On the roof of an outdoor robot, this cover carries a ring beacon of 122 mm outside diameter and 120 g, and a foam ring 68 mm across that seals under a lidar. Taking the lidar's vertical axis and the cover's flat top as datum, the roof's crown lies 35 mm below and falls about 5 mm more at 110 mm to either side; a 20 × 40 mm mast rises along the axis and carries the lidar without touching the cover, and the beacon's lead comes up 46 mm behind the axis. The cover is bonded to the painted roof, stands in sun and rain, and is needed 200 times a year.

The mast takes the lidar's load, so this is a light weather cover. ASA suits it because it withstands sunlight and takes paint.

I mould it as a round shell with a 3 mm wall. The flat top is 128 mm across, which leaves 3 mm round the beacon. From there the flank spreads to about 220 mm at the roof, where its sloping wall gives the adhesive a ring about 4 mm wide. The same slope lets the part leave a simple two-part mould without side cores.

The foot is shaped to the roof's surface with 0.15 mm left for adhesive, so no filler is needed under the lower sides.

A 50 mm hole on the axis clears the mast, whose corners reach 45 mm across. The mould is fed at that spot, and drilling the hole removes the sprue. A second hole, of 6 mm, lets the beacon's lead through.

CAD program (build123d, mm):

```python
"""Plinth, drawn where it stands on the robot: x runs to the rear from the rear axle, z up from the floor.
The lidar's axis is at x = -242, y = 0, and the flat top at z = 1160."""

import math
from functools import cache
from build123d import *

BOND = 0.15
NOSE_ROWS = [(-1040, 270, -860, 270, 333), (-1038, 295, -855, 295, 333), (-1034, 320, -850, 320, 333), (-1021, 350, -845, 350, 331),
             (-1000, 380, -840, 380, 324), (-1017, 415, -834, 412, 331), (-1037, 460, -826, 450, 332), (-1023, 525, -816, 505, 332),
             (-987, 645, -790, 620, 332), (-942, 784, -760, 740, 331), (-899, 896, -730, 840, 331), (-866, 975, -712, 895, 330),
             (-833, 1024, -697, 923, 330), (-770, 1058, -668, 945, 330), (-666, 1085, -590, 970, 331), (-534, 1110, -480, 984, 333)]
ROOF_ROWS = NOSE_ROWS[-5:] + [(-380, 1125, -360, 994, 334), (-240, 1127, -240, 999, 334), (-100, 1121, -100, 1001, 334), (20, 1110, 20, 999, 332), (110, 1099, 110, 994, 329)]
HOOP_SECTION = [(0, 1), (0.22, 0.99), (0.48, 0.92), (0.72, 0.79), (0.885, 0.63), (0.95, 0.43), (0.98, 0.2), (1, 0), (1.018, -0.2)]  # share of the half width, of the depth
LIDAR_X = -242
MAST_WAY = 50
COVER_WALL = 3
BEACON_LEAD_X = LIDAR_X + 46
X, Y, Z = Vector(1, 0, 0), Vector(0, 1, 0), Vector(0, 0, 1)


def sin(degrees):
    return math.sin(math.radians(degrees))


def cos(degrees):
    return math.cos(math.radians(degrees))


def blend(rows, t):
    """A smooth curve that the rows steer; t runs from 0 at the first row to 1 at the last."""
    ends = [[2 * a - b for a, b in zip(rows[i], rows[j])] for i, j in ((0, 1), (-1, -2))]
    steer, s = [ends[0], *rows, ends[1]], t * (len(rows) - 1)
    k = min(max(int(s), 0), len(rows) - 2)
    f = s - k
    shares = ((1 - f) ** 3, 3 * f ** 3 - 6 * f * f + 4, -3 * f ** 3 + 3 * f * f + 3 * f + 1, f ** 3)
    return [sum(w * row[i] for w, row in zip(shares, steer[k:k + 4])) / 6 for i in range(len(rows[0]))]


def steps(*spans):
    """Values from the first to the last: start, count, next, count, ..., end."""
    return [a + (b - a) * k / n for a, n, b in zip(spans[::2], spans[1::2], spans[2::2]) for k in range(n)] + [spans[-1]]


def outline(*corners):
    """A face through corners (u, v) or (u, v, radius); a list of points among them is a spline."""
    runs = []
    for k, c in enumerate(corners):
        if isinstance(c, list):
            runs.append(Edge.make_spline([Vector(*p) for p in c]))
        elif len(c) == 2 or not c[2]:
            runs.append(Vector(*c[:2]))
        else:
            before, after = corners[k - 1], corners[(k + 1) % len(corners)]
            p = Vector(*c[:2])
            a, b = [(Vector(*(n[i] if isinstance(n, list) else n)[:2]) - p).normalized() for n, i in ((before, -1), (after, 0))]
            half = a.get_angle(b) / 2
            reach = c[2] * cos(half) / sin(half)
            runs.append(Edge.make_three_point_arc(p + a * reach, p + (a + b).normalized() * (c[2] / sin(half) - c[2]), p + b * reach))
    edges = []
    for run, following in zip(runs, runs[1:] + runs[:1]):
        a, b = run @ 1 if isinstance(run, Edge) else run, following @ 0 if isinstance(following, Edge) else following
        edges += [run] * isinstance(run, Edge) + ([Edge.make_line(a, b)] if (a - b).length > 1e-6 else [])
    face = Face(Wire(edges))
    return face if face.normal_at().Z > 0 else -face


def both_sides(half):
    """A symmetric list of corners (y, ...) from its right half."""
    return [*half, *[(-c[0], *c[1:]) for c in reversed(half)]]


class Surface:
    """The outer face of a panel, as a point for each (u, v), and walls that follow it."""

    def __init__(self, point, us, vs):
        self.point, self.us, self.vs = point, us, vs
        self.du, self.dv = (us[-1] - us[0]) * 1e-4, (vs[-1] - vs[0]) * 1e-4

    def rates(self, u, v):
        return ((self.point(u + self.du, v) - self.point(u - self.du, v)) / (2 * self.du),
                (self.point(u, v + self.dv) - self.point(u, v - self.dv)) / (2 * self.dv))

    def normal(self, u, v):
        a, b = self.rates(u, v)
        return a.cross(b).normalized()

    @cache
    def grid(self):
        return [[(self.point(u, v), self.normal(u, v)) for v in self.vs] for u in self.us]

    @cache
    def plane(self, x=None, y=None, z=None, lift=0):
        """The tangent plane where two of x, y, z hold, met from the left, the front or above; its y runs uphill."""
        ray = Axis((x, -600, z), Y) if y is None else Axis((-1300, y, z), X) if x is None else Axis((x, y, 1400), -Z)
        at, normal = self.face(0).find_intersection_points(ray)[0]
        normal = normal if normal.dot(ray.direction) < 0 else -normal
        return Plane(at + normal * lift, x_dir=Z.cross(normal), z_dir=normal)

    @cache
    def face(self, lift):
        """The surface, lifted outward."""
        ribs = [Edge.make_spline([p + n * lift for p, n in row], parameters=self.vs) for row in self.grid()]
        return Shell.make_loft([Wire([rib]) for rib in ribs]).face()

    @cache
    def wall(self, inner, outer):
        """The solid between two lifts."""
        faces = self.face(inner), self.face(outer)
        rims = [Face.make_surface_from_curves(a, b) for a, b in zip(*(f.edges() for f in faces))]
        return Solid(Shell([*faces, *rims])).fix()


def hoop(rows, ribs=1):
    """A stretch of the hoop: the crowned section carried along the rows."""
    section = both_sides(HOOP_SECTION[1:][::-1])
    section.insert(len(HOOP_SECTION) - 1, HOOP_SECTION[0])

    def point(u, v):
        (cx, cz, sx, sz, half), (wide, deep) = blend(rows, u), blend(section, 1 - v)
        return Vector(sx + (cx - sx) * deep, half * wide, sz + (cz - sz) * deep)
    return Surface(point, steps(0, ribs * (len(rows) - 1), 1), steps(0, len(section) - 1, 1))


ROOF = hoop(ROOF_ROWS)


def at(point, z=Z, x=None):
    """A place whose z axis points along z."""
    return Plane(Vector(*point), x_dir=x, z_dir=z).location


def rod(d, start, end):
    start, end = Vector(*start), Vector(*end)
    return Solid.make_cylinder(d / 2, (end - start).length, Plane(start, z_dir=end - start))


def turned(*profile):
    """A round piece about z, from corners (radius, z)."""
    with BuildPart() as part:
        with BuildSketch(Plane.XZ):
            add(outline(*profile))
        revolve(axis=Axis.Z)
    return part.part


def featured(body, plus=(), less=(), within=None):
    """A body with its bosses added, its holes and pockets cut, and trimmed to an outline."""
    with BuildPart() as part:
        add(body)
        if within:
            add(within, mode=Mode.INTERSECT)
        if plus:
            add(list(plus))
        if less:
            add(list(less), mode=Mode.SUBTRACT)
    return part.part


PLINTH_TOP = 1160
PLINTH_FLANK = [(124, 1110), (101, 1133), (86, 1150), (76, 1157), (64, PLINTH_TOP)]


def plinth_body(less):
    flank_line = [(r - 0.65 * less, z - 0.75 * less) for r, z in PLINTH_FLANK[:-1]] + [(PLINTH_FLANK[-1][0], PLINTH_TOP - less)]
    return Pos(LIDAR_X, 0, 0) * turned((0, PLINTH_TOP - less), (0, flank_line[0][1]), flank_line)


PLINTH_HOLES = [(MAST_WAY, LIDAR_X), (6, BEACON_LEAD_X)]  # diameter, x


def plinth_shell():
    return featured(plinth_body(0), less=[plinth_body(COVER_WALL), ROOF.wall(-24, BOND)])


body = plinth_shell()
plus = ()
less = [rod(d, (x, 0, PLINTH_TOP - 6), (x, 0, PLINTH_TOP)) for d, x in PLINTH_HOLES]
within = None

with BuildPart() as part:
    add(body)
    if within:
        add(within, mode=Mode.INTERSECT)
    if plus:
        add(list(plus))
    if less:
        add(list(less), mode=Mode.SUBTRACT)

result = part.part
```
